Design the side nozzle that gives a small oil diffusion pump its last stage, blowing vapour at about 2 mbar and 240 C into the foreline, where the pressure may reach 0.6 mbar. It sits level and radially in an aluminium 6061 chimney, 36 mm outside and 29 inside, in a reamed 13 mm hole, and faces a 17 mm opening in the surrounding 50 mm barrel on the same line. The chimney is lifted out through that barrel for washing, so nothing may reach 25 mm from the pump's axis; the nozzle must stay tight through daily heating and cooling, and 1,000 are needed a year.

A foreline at 0.6 mbar calls for a jet that expands only a little and so keeps its pressure. The throat is 9.5 mm across and straight for 3 mm, then opens over 8 mm to 11.4. That is 1.44 times the area, at under 7 degrees a side.

It is turned from aluminium 6061-T6, the chimney's own alloy, so both grow alike and the press fit does not slacken with heat. The knurled seat measures 13.09 mm, 0.09 over the hole, with a tapered lead 0.8 mm long to start it square.

A 14.4 mm head stops against the chimney's outside, which sets the depth without a gauge. The mouth's face then lies 23 mm out along its own line, and the head's edge reaches 24.1 mm from the pump's axis. That is 0.9 mm inside the barrel's bore, so the chimney lifts out freely. The thinnest wall, just behind the head, is 1.4 mm.

The part in CadQuery (millimetres):

```python
"""Ejector, drawn upright: z = 0 is its inner end, 12 mm from the pump's axis, and +z points outward to the mouth."""

import cadquery as cq

LOWER_R = 18
EJECTOR_ROOT = 12
EJECTOR_R, EJECTOR_HEAD_R, EJECTOR_THROAT_R, EJECTOR_MOUTH_R, EJECTOR_L, PRESS = 6.5, 7.2, 4.75, 5.7, 11, 0.045  # knurled seat
EJECTOR_OUTSIDE = [(EJECTOR_R - 0.2, 0), (EJECTOR_R + PRESS, 0.8), (EJECTOR_R + PRESS, LOWER_R - EJECTOR_ROOT),
                   (EJECTOR_HEAD_R, LOWER_R - EJECTOR_ROOT), (EJECTOR_HEAD_R, EJECTOR_L)]
EJECTOR_INSIDE = [(EJECTOR_MOUTH_R, EJECTOR_L), (EJECTOR_THROAT_R, 3), (EJECTOR_THROAT_R, 0)]
outline = EJECTOR_OUTSIDE + EJECTOR_INSIDE

result = cq.Workplane("XZ").polyline(outline).close().revolve(360, (0, 0, 0), (0, 1, 0))
```
